- Lower of two stacked plates on a machine's cross beam. A locating pin's 28 mm head rests on the upper one, and a hand clamp presses on that head.
- Datum: the pin's axis, on top of the beam. The beam runs along y and is 140 mm wide.
- The pin is 17.94 mm in diameter and is located by a sleeve below the beam, not here.
- M8 screws at y = ±55 mm pass through both plates and the beam.
- The machine's floor plate begins 100 mm away along y and stands 8 mm above the beam. The upper plate reaches over it and must stay clear by at least 3 mm.
- A side wall ends at x = -70 mm.
- The upper plate is 12 mm thick, and the pin's head seats 24 mm above the beam.
- Clamping force: about 5 kN. 200 a year.

Its main job is height. At 12 mm thick it carries the upper plate 4 mm over the machine's floor plate and puts the pin's head at 24 mm. The clamp presses it straight down on the beam, so plain S235 plate, cut by laser, is enough.

The outline is 164 x 170 mm with 30 mm corners. It stops 15 mm short of the floor plate and 8 mm short of the side wall, and overhangs the beam by 32 mm on the far side. The clamping force comes in through the pin's 28 mm head and widens through the 24 mm of plate to a circle of only about 55 to 75 mm on the beam, so the clamp doesn't need so large an outline.

The pin's hole is 20 mm, 1 mm clear all round, so the plate can't fight the sleeve for the pin's position. The two M8 holes are drilled to 9 mm. Powder coating finishes it.

CAD program (CadQuery, mm):

```python
"""Dock base."""

import cadquery as cq

CLEAR = {3: 3.4, 4: 4.5, 5: 5.5, 6: 6.6, 8: 9, 10: 11, 12: 13.5}
DOCK_T = 12
DOCK_PINS = 110
DOCK_BORE = 18


def grid(xs, ys):
    return [(x, y) for x in xs for y in ys]


def about(middle, span):
    return (middle - span / 2, middle + span / 2)


length = 164
width = 170
x = 20
y = 0

result = (
    cq.Workplane("XY")
    .box(length, width, DOCK_T, centered=(True, True, False))
    .edges("|Z")
    .fillet(30)
    .translate((x, y, 0))
    .cut(cq.Workplane("XY").circle(DOCK_BORE / 2 + 1).extrude(DOCK_T))
    .cut(
        cq.Workplane("XY")
        .pushPoints(grid([0], about(0, DOCK_PINS)))
        .circle(CLEAR[8] / 2)
        .extrude(DOCK_T)
    )
)
```
